- Carries a drone's camera ball at both ends of its tilt axis and pans with it.
- Datum: ball centre; x along the tilt axis, y aft, z up, in mm.
- Ball: 70 across, flats at x ±22.7, 0.15 kg, must tilt freely; 3 g.
- Pan motor: rotor face at z 45, four M2 threads on a 20 circle. Thin leads come down its centre and go to both ends of the tilt axis, with plugs on.
- Tilt motor: 24 across, x 21 to 31, put in from outside.
- Opposite: 688 bearing (8 × 16 × 5) from x −23.5.
- Covers: 39 across, seated at x ±28, two 2.2 tapping screws each at y ±16.
- Stop peg: 5 across, from the bearing's cover into the ball, 14 off axis, 45° up and aft.
- The nose's opening is 72 across, up to z 42.
- Showers; 60 a year.

The load is only about 4.4 N, so room and leads decide the shape. Printed PA12 allows the inside channels without tooling. Only the bearing's seat needs accuracy, and it is reamed to 16.02 in a jig.

Outside it is a cylinder 70 across with a round underside, which clears the nose's opening by 1 mm. The cheeks start at x ±23.5, 0.8 mm from the ball, and the roof at z 36.5 clears it by 1.5. A neck 30 across rises to the pan motor. Its screw heads are sunk from below, out of the ball's way.

Recesses of 39.4 take the covers and leave 4.5 mm of cheek. A 25.6 bore lets the tilt motor in from outside, so the ball can be placed first.

Leads drop through a 10 mm hole and run in a channel 6 wide across the roof and down both cheeks. It is open to the inside, so they are laid in with their plugs on. The peg passes a 6 mm hole.

CAD program (build123d, mm):

```python
"""Yoke."""

import math
from build123d import *

LEAD_IN = 0.5  # chamfer on spigots, seats and shaft ends
TURRET_R = 35
BALL_HALF = 22.7
YOKE_GAP, YOKE_ROOF, YOKE_TOP, YOKE_NECK, CAP_D, CAP_X, CAP_SCREWS = 0.8, 36.5, 41, 45, 39, 28, 32
SMALL_D = 24
PAN_D = 35
PAN_PCD = 20
BEARING_D = 16
PEG_D, PEG_R, PEG_ANGLE, PEG_REACH, PEG_PLAY = 5, 14, 45, 2, 0.5  # the tilt stop: a peg on the bearing cap reaches into a track in the ball's side
CUT = Mode.SUBTRACT


def sin(degrees):
    return math.sin(math.radians(degrees))


def cos(degrees):
    return math.cos(math.radians(degrees))


def block(x0, x1, y0, y1, z0, z1):
    return Solid.make_box(abs(x1 - x0), abs(y1 - y0), abs(z1 - z0), Plane((min(x0, x1), min(y0, y1), min(z0, z1))))


def rod(d, start, end):
    way = Vector(end) - Vector(start)
    return Solid.make_cylinder(d / 2, way.length, Plane(start, z_dir=way))


def mouth(d, at, way):
    """The lead-in of a bore that starts at a face and runs along way."""
    way = Vector(way).normalized()
    return Solid.make_cone(d / 2 + 1.5 * LEAD_IN, d / 2 - LEAD_IN / 2, 2 * LEAD_IN, Plane(Vector(at) - way * LEAD_IN / 2, z_dir=way))


def post(d, z0, z1, x=0, y=0):
    return rod(d, (x, y, z0), (x, y, z1))


def pad(width, length, radius, z0, z1, x=0, y=0):
    """An upright block with round corners."""
    outline = Face(Wire.make_rect(width, length, Plane((x, y, z0))))
    return Solid.extrude(outline.fillet_2d(radius, outline.vertices()), (0, 0, z1 - z0))


def ring(d, count, start=0):
    return [(d / 2 * cos(start + k * 360 / count), d / 2 * sin(start + k * 360 / count)) for k in range(count)]


TAP_PILOT = 1.75
M2_CLEAR = 2.4


def lengthwise(width, height, y0, y1, z=0, radius=1):
    return Rot(-90, 0, 0) * pad(width, height, radius, y0, y1, 0, -z)


MOTOR_BORE = SMALL_D + 1.6
YOKE_SEAT = YOKE_ROOF + 2.2
CHEEK_X, DUCT_X, DUCT_Z, DUCT_D, DUCT_W, DUCT_END = BALL_HALF + YOKE_GAP, 31.4, 38.7, 2.6, 6, 10.5  # open to the inside: the leads are laid in with their plugs on
BEARING_SEAT = BEARING_D + 0.02
PEG = Pos(-CAP_X, PEG_R * cos(PEG_ANGLE), PEG_R * sin(PEG_ANGLE)) * Rot(0, 90, 0)
PEG_L, PEG_HOLE = CAP_X - BALL_HALF + PEG_REACH, PEG_D + 2 * PEG_PLAY


def crosswise(d, x0, x1, y=0):
    return rod(d, (x0, y, 0), (x1, y, 0))


def turret_body():
    with BuildPart() as body:
        with BuildSketch(Plane.XZ):
            with BuildLine():
                Polyline((0, -TURRET_R), (0, YOKE_TOP), (TURRET_R, YOKE_TOP), (TURRET_R, 0))
                RadiusArc((TURRET_R, 0), (0, -TURRET_R), TURRET_R)
            make_face()
        revolve(axis=Axis.Z)
    return Rot(0, 0, 90) * body.part


with BuildPart() as yoke:
    add([turret_body(), post(PAN_D - 5, YOKE_TOP, YOKE_NECK)])
    add(block(-CHEEK_X, CHEEK_X, -50, 50, -50, YOKE_ROOF), mode=CUT)
    for side in (1, -1):
        add([crosswise(CAP_D + 0.4, side * CAP_X, side * 50), *(crosswise(TAP_PILOT, 0, side * 50, y) for y in (-CAP_SCREWS / 2, CAP_SCREWS / 2))], mode=CUT)
    add(lengthwise(2 * DUCT_X + DUCT_D, DUCT_Z + DUCT_D / 2 - DUCT_END, -DUCT_W / 2, DUCT_W / 2, (DUCT_Z + DUCT_D / 2 + DUCT_END) / 2, 2), mode=CUT)
    add([crosswise(MOTOR_BORE, 0, 50), crosswise(BEARING_SEAT, 0, -50), post(10, 0, 50)], mode=CUT)
    add([post(d, 0, top, x, y) for d, top in ((M2_CLEAR, 50), (4.2, YOKE_SEAT)) for x, y in ring(PAN_PCD, 4, 45)], mode=CUT)
    add([mouth(BEARING_SEAT, (-CAP_X, 0, 0), (1, 0, 0)), mouth(MOTOR_BORE, (CAP_X, 0, 0), (-1, 0, 0))], mode=CUT)
    add([PEG * post(PEG_HOLE, 0, PEG_L), PEG * mouth(PEG_HOLE, (0, 0, 0), (0, 0, 1))], mode=CUT)

result = yoke.part
```
